Design the fixed seat for the spring of a probe's front wheel unit. It is also the rail on which the spring's sliding housing runs, and the stop for the slider's inward travel.

Measure from the axle's flange face. Next to the flange the axle is 36 mm in diameter and tapers to 29.86 mm at 16 mm; from there it is straight. The seat slips on from the free end and rests on the flange, held there by the spring.

The spring, 40 mm outside with 3 mm wire, must end at 84 mm and be kept central. The slider's bush, with a nose 33.5 mm in diameter, must stop at 121 mm. The housing is hard anodised aluminium with a 42.25 mm bore; its mouth comes to 1.5 mm from the flange.

Spring force is 58 to 178 N. If a wheel snags, the rope's pull of up to 1.5 kN can drive the slider onto its stop. The parts run wet, with silt and without grease. Yearly need: 40.

Unlubricated sliding on anodised aluminium points to acetal, which also stands water. All the surfaces are round about one axis, so the seat is turned from rod.

The main part is 42 mm in diameter and 84 mm long. That leaves 0.25 mm in the housing's bore and puts the spring's end where it is wanted. A thinner spigot, 33.5 mm across, goes on for 37 mm. It fits inside the spring's 34 mm inner diameter and keeps it central, and its end at 121 mm meets the bush's nose face to face.

The bore is 30.03 mm, a sliding fit on the straight axle. Near the flange it opens to 37 mm for a depth of 26 mm, so the seat rests on the flange and not on the taper. That leaves a ring 2.5 mm thick. Under 178 N its 310 mm² carry about 0.6 MPa. If the rope's whole 1.5 kN comes onto the stop as well, they carry 5.4 MPa, and the spigot's end, 93 mm² inside its chamfers, 16 MPa. Acetal yields at about 65 MPa, so the thin walls are no concern.

The model, in build123d:

```python
"""Front seat."""

import math
from build123d import *

FLANGE_T = 16
BOSS_TOP = 33
AXLE_L = 228
AXLE_STUB = 16
AXLE_PILOT = 20
FRONT_AXLE_D = 30
FRONT_ROOT_D = 36
FRONT_Z = 273
HUB_THREAD_L = 16
STUD_COLLAR_T = 6
REAMED_OVER = 0.03                          # the bore over the axle's nominal diameter
SEAT_T = 28
SPIGOT_WALL = 1.75
SPIGOT_L = 37
SEAT_RECESS_L = 26
NUT_BACK = 24
BODY_D = 42
AXLE_Z = BOSS_TOP - AXLE_PILOT - AXLE_STUB
HUB_NECK = STUD_COLLAR_T + HUB_THREAD_L                         # serves only the second figure below, which this seat does not use
TIP_ZS = [AXLE_Z + AXLE_L, FRONT_Z + HUB_NECK + NUT_BACK]       # ends of the probe's rear and front tow threads; the seat's length follows from the rear one
NUT_Z = TIP_ZS[0] - NUT_BACK
SEAT_Z = NUT_Z - SEAT_T
FRONT_SEAT_T = FRONT_Z - SEAT_Z - FLANGE_T


def broken(corners):
    """The outline with its chamfers cut."""
    out = []
    for k, (d, z, *size) in enumerate(corners):
        if not size:
            out.append((d, z))
            continue
        for near in (corners[k - 1], corners[(k + 1) % len(corners)]):
            share = size[0] / math.hypot((near[0] - d) / 2, near[1] - z)
            out.append((d + (near[0] - d) * share, z + (near[1] - z) * share))
    return out


def half_section(corners):
    return Plane.XZ * Sketch([Face(Wire.make_polygon([(d / 2, z, 0) for d, z in broken(corners)]))])


def band(d0, d1, z0, z1):
    """The section of a groove or a ring."""
    return half_section([(d0, z0), (d1, z0), (d1, z1), (d0, z1)])


def seat_outline(axle_d, d, length):
    spigot = axle_d + 2 * SPIGOT_WALL
    return [(d, 0, 0.5), (d, length, 0.8), (spigot, length), (spigot, length + SPIGOT_L, 0.5), (axle_d + REAMED_OVER, length + SPIGOT_L, 0.3)]


SEAT_RECESS = FRONT_ROOT_D + 1              # clears the front axle's root
FRONT_SEAT_OUTLINE = [(FRONT_AXLE_D + REAMED_OVER, SEAT_RECESS_L, 0.5), (SEAT_RECESS, SEAT_RECESS_L), (SEAT_RECESS, 0, 0.3), *seat_outline(FRONT_AXLE_D, BODY_D, FRONT_SEAT_T)]
outline = FRONT_SEAT_OUTLINE
grooves = ()
reliefs = ()

with BuildPart() as part:
    revolve(half_section(outline))
    for root, z0, z1 in grooves:
        revolve(band(root, 2 * root, z0, z1), mode=Mode.SUBTRACT)
    for d, z0, z1 in reliefs:
        revolve(band(0, d, z0, z1), mode=Mode.SUBTRACT)

result = part.part
```
